Four level carbon struts brace the head under each motor of a cargo drone. This piece ends a strut at the head.

The datum is the M8 bolt that holds it, which lies level and square to the strut. The bolt passes through an upright lug on the head. Two 6 mm dowels stand out of the lug, 17 mm above and 17 mm below the bolt. A flange of the head lies 28 mm above the bolt's axis, and the head's core allows 20 mm behind it. The strut is a 27.6 mm carbon tube whose axis passes through the bolt's. On some struts a clamp grips the bare tube from 217 mm out.

The motor's peak torque of 120 N·m is shared by the four struts and bends each sideways. Rocking adds up to 8 N·m in the upright plane, and no play is allowed there. Outdoor use; 720 a year.

At 720 a year a pressed tube costs far less than a milled fitting. I take 6061 tube, 35 by 3.5 mm, press one end shut while soft, pierce it, then solution-treat, quench and age it to T6. The dowel holes are reamed after that, and the paint goes on with the bore and the tongue masked, so that neither the glue nor the bolt bears on paint.

The tongue is 7 mm thick and 53 mm wide, so it fits under the flange. It ends 14 mm behind the 8.2 mm eye. Two holes of 6.02 mm slip over the dowels, with 6.5 mm of metal outside them. They take the rocking as 8 / 0.034 = 235 N each. Their fit alone would leave 0.02 mm of play, so the bolt must be tight: at 25 N·m it presses with about 25 / (0.2 × 0.008) = 15,600 N, which at a friction of 0.15 and a mean radius of 5.3 mm holds 12 N·m against the 8.

Sideways, 120 / 4 = 30 N·m acts on the section through the three holes, 32.7 mm wide: 30,000 / 267 mm³ = 112 MPa, against a yield of 276.

The tube is round again 108 mm from the eye. Its 28 mm bore leaves 0.2 mm of glue over an 80 mm lap, which ends at 200 mm, short of the clamp. A 3 mm hole takes a jig pin that stops the strut at its depth; another, in mid-lap, admits the glue.

The model, in CadQuery:

```python
"""Spoke sleeve. The bolt's axis is z, through the eye at the origin; the strut runs along x, and y is upright in use."""

import math
import cadquery as cq

SLEEVES = {  # diameter, wall, length of the flat, from the eye to the mouth
    "Short sleeve": (32, 2, 74, 200), "Long sleeve": (32, 2, 74, 380),
    "Thin sleeve": (26.9, 2.3, 34, 240),
    "Heavy sleeve": (35, 3.5, 80, 200)}
SLEEVES["Spoke sleeve"] = SLEEVES["Heavy sleeve"]  # with two more holes, for the dowels of the post head
BOND = 80
STOP_HOLE_D = 3  # behind the tube's end: a pin of the bonding jig stands here and stops the tube at its depth
GLUE_PORT_D, GLUE_PORT = 3, BOND / 2  # from the mouth: the glue is injected here, in the middle of the lap; the hole passes through both walls
EYE_D, EYE_END = 8.2, 14  # close fit on the plain shank of an M8 bolt
DOWEL_D = 6
DOWEL_Z = (-17, 17)
DOWEL_HOLE = DOWEL_D + 0.02


def pressed_end(d, wall, flat):
    """A tube's end pressed shut, thin in z: the eye at the origin, round again at x = flat - EYE_END + 1.2 d."""
    width, root = math.pi * (d - wall) / 2 + wall, flat - EYE_END
    end = (
        cq.Workplane("YZ", origin=(root, 0, 0))
        .rect(width, 2 * wall)
        .extrude(-flat)
        .edges("|Z and <X")
        .fillet(EYE_END)
    )
    outside = (
        cq.Workplane("YZ", origin=(root, 0, 0))
        .rect(width, 2 * wall)
        .workplane(offset=1.2 * d)
        .circle(d / 2)
        .loft()
    )
    inside = (
        cq.Workplane("YZ", origin=(root + 1, 0, 0))
        .ellipse(width / 2 - wall - 1, 0.2)
        .workplane(offset=1.2 * d - 1)
        .circle(d / 2 - wall)
        .loft()
    )
    eye = cq.Workplane("XY").circle(EYE_D / 2).extrude(d / 2, both=True)
    return end.union(outside).cut(inside).cut(eye)


def make_sleeve(d, wall, flat, length):
    round_from = flat - EYE_END + 1.2 * d
    tube = (
        cq.Workplane("YZ", origin=(round_from, 0, 0))
        .circle(d / 2)
        .circle(d / 2 - wall)
        .extrude(length - round_from)
    )
    stop_hole = (
        cq.Workplane("XY", origin=(length - BOND - STOP_HOLE_D / 2, 0, 0))
        .circle(STOP_HOLE_D / 2)
        .extrude(d, both=True)
    )
    glue_port = (
        cq.Workplane("XY", origin=(length - GLUE_PORT, 0, 0))
        .circle(GLUE_PORT_D / 2)
        .extrude(d, both=True)
    )
    return pressed_end(d, wall, flat).union(tube).cut(stop_hole).cut(glue_port)


dowel_holes = (
    cq.Workplane("XY")
    .pushPoints([(0, across) for across in DOWEL_Z])
    .circle(DOWEL_HOLE / 2)
    .extrude(EYE_END, both=True)
)

result = make_sleeve(*SLEEVES["Spoke sleeve"]).cut(dowel_holes)
```
